On a panel-washing robot a hose boom swivels together with the upright aluminium sleeve that it is welded to, and this piece carries the index plunger that locks it for transport against 20 N sideways at the boom's tip, 690 mm from the axis. The sleeve is 52 mm in diameter with a 56 mm rim up to 6 mm over the fixed foot; the foot is 4 mm thick and has its locking hole 42 mm from the axis. The plunger has an M10 × 1 thread 17 mm long under a 13 mm hexagon, and a 5 mm pin that comes out by 5 mm. It lives outdoors in spray; make 200 a year.

The plunger sets the height. If its hexagon sits 18 mm over the foot, the threaded barrel ends 1 mm above it, the drawn pin swings clear, and the released pin drops 4 mm, right through the foot.

From that face down to the sleeve's rim there are 12 mm, and the lug fills them, so most of the thread is held.

The locked pin sees 20 × 690 / 42 = 330 N, or about 17 MPa in shear. The lug needs little strength for that. It is 20 mm wide, which leaves 5 mm on each side of the thread, and its outer end is round about the hole.

I mill it from 6061 and cope its inner end to the sleeve's 26 mm radius, so that it welds on without a gap.

The model, in build123d:

```python
"""Lock lug. Coped to the back of the sleeve, whose axis is z; z = 0 takes the plunger's hexagon."""

from build123d import *

Z = Vector(0, 0, 1)
SLEEVE_D = 52
LOCK_R = 42
LOCK_W = 20
LOCK_T = 12
PLUNGER_D = 10


def lock_lug_outline():
    with BuildSketch() as outline:
        with Locations((-LOCK_R / 2, 0)):
            SlotCenterToCenter(LOCK_R, LOCK_W)
        Circle(SLEEVE_D / 2, mode=Mode.SUBTRACT)
    return outline.sketch


with BuildPart() as lug:
    extrude(lock_lug_outline(), amount=LOCK_T, dir=-Z)
    with Locations((-LOCK_R, 0)):
        Hole(PLUNGER_D / 2)

result = lug.part
```
